This is the top member of a left-hand cabinet door, 452.5 mm wide and 549 mm high, that frames a flat panel. Uprights of the same section, which is open, join it at both corners. The panel is veneered plywood, 6 mm thick and 358.5 x 455 mm, centred in the door, and is glued to all four members of the frame. A barrel bolt on the door's back shoots upwards, 32 mm from the free edge; two of its 2.5 x 16 screws come 9 mm below the top edge, 24 and 40 mm from the free edge. A tug on the locked pair of doors puts 50 N on this bolt. The closed door rests against a stop that overlaps the top 6 mm of its back. The door may be 25 mm thick, visible wood is cherry, and 200 rails are needed a year.

Plywood hardly swells or shrinks, so the panel can be glued into a groove, with no beads. It is 6.2 mm wide and 9 mm deep. The panel enters by 8 mm, which leaves 1 mm at the bottom for surplus glue. The groove leaves a lip of 4.8 mm behind and 4 mm at the front edge.

The rail is a solid cherry moulding, 55 mm wide and up to 24 mm thick, cut to 452.5 mm over its mitres. With 45° ends the moulded face and the groove both continue into the uprights. Each mitre has two 8 mm dowel holes, 24 and 38 mm from the outer edge, clear of the groove.

The back is flat along the top, where the stop bears. Two 1.8 mm pilot holes near the free end take the bolt's screws. The bolt acts just beyond them, so they take slightly more than its 50 N, about 30 N each. They are 15.6 mm deep and don't reach the face.

CAD program (OpenSCAD, mm):

```openscad
// Top rail of a left-hand door, drawn upright: its top edge is at y = 0, its back at x = 0 and its free end at -z.

$fn = 96;

WIDTH = 1040;
PLY = 6;
FIT = 0.2;
PILASTER_W = 56;
HALF = WIDTH / 2;
OPENING = HALF - PILASTER_W;
DOOR_T = 24;
STILE_W = 55;
BAND_T = 21.5;
HINGE_GAP = 1.5;
MEETING_GAP = 20;
REBATE_W = 9;
REBATE_DEPTH = 11;
DOOR_W = OPENING - HINGE_GAP - MEETING_GAP / 2;
LEAF_T = 1.4;
BOLT_IN = 32;
DOWEL = [8, 30];
HINGE_SCREW = [2.5, 16];
DOOR_DOWELS_IN = [24, 38];
BOLT_SCREW_Y = 8;
BOLT_SCREW_END = 9;
ROOT = STILE_W - REBATE_W;
// Each point is [width, thickness]; a third number is the sagitta of the arc that leads to it.
DOOR_FACE = [[0, 0], [0, 17], [4, 22, 1.1], [5, 22], [7, DOOR_T, 0.55], [16, DOOR_T], [19, BAND_T, 0.6], [45, BAND_T],
             [46, 19.5], [STILE_W, 15, 0.8], [STILE_W, REBATE_DEPTH], [ROOT, REBATE_DEPTH]];
GROOVED = concat(DOOR_FACE, [[ROOT, REBATE_DEPTH - PLY - FIT], [STILE_W, REBATE_DEPTH - PLY - FIT], [STILE_W, 0]]);
BOTH = [-1, 1];
EPS = 0.1;

// Points between a and b on an arc that bulges to the left by the sagitta.
function arc(a, b, sagitta) =
    let (
        chord = norm(b - a),
        along = (b - a) / chord,
        left = [-along.y, along.x],
        r = (chord * chord / 4 + sagitta * sagitta) / (2 * sagitta),
        half = 2 * atan(2 * sagitta / chord),
        steps = ceil(half * $fn / 180),
        centre = (a + b) / 2 - (r - sagitta) * left
    )
    [for (i = [1 : steps - 1])
        let (t = half * (2 * i / steps - 1))
        centre + r * (sin(t) * along + cos(t) * left)];

function outline(points) = [
    for (i = [0 : len(points) - 1])
        let (p = points[i], b = [p.x, p.y])
        each concat(
            len(p) == 3 ? arc([points[i - 1].x, points[i - 1].y], b, p[2]) : [],
            [b]
        )
];

// The profile's width runs along +Y and its thickness along -X.
module sketch_of(points) {
    rotate(90) polygon(outline(points));
}

// An upright frame member, mitred at both ends; the origin is the middle of the frame's outer rear edge.
module member(profile, length) {
    outer = length / 2 + STILE_W;
    inner = length / 2 - 2 * STILE_W;
    intersection() {
        linear_extrude(2 * length, center = true) sketch_of(profile);
        rotate([90, 0, 90])
            linear_extrude(4 * DOOR_T, center = true)
                polygon([[-STILE_W, -outer], [2 * STILE_W, -inner], [2 * STILE_W, inner], [-STILE_W, outer]]);
    }
}

module door_member(profile, length) {
    depth = DOWEL[1] / 2 + 1;
    difference() {
        member(profile, length);
        // In the mitre at one end of a door's stile or rail.
        for (end = BOTH, u = DOOR_DOWELS_IN)
            translate([-BAND_T / 2, u, end * (length / 2 - u)])
                rotate([45 * end - 90, 0, 0])
                    translate([0, 0, -depth])
                        cylinder(d = DOWEL[0], h = depth + EPS);
    }
}

profile = GROOVED;
end = -1;

module rail() {
    difference() {
        door_member(profile, DOOR_W);
        for (hand = BOTH)
            translate([LEAF_T, BOLT_SCREW_END, end * (DOOR_W / 2 - BOLT_IN) + hand * BOLT_SCREW_Y])
                rotate([0, -90, 0])
                    cylinder(d = round(0.7 * HINGE_SCREW[0] * 10) / 10, h = HINGE_SCREW[1] + 1);
    }
}

rail();
```
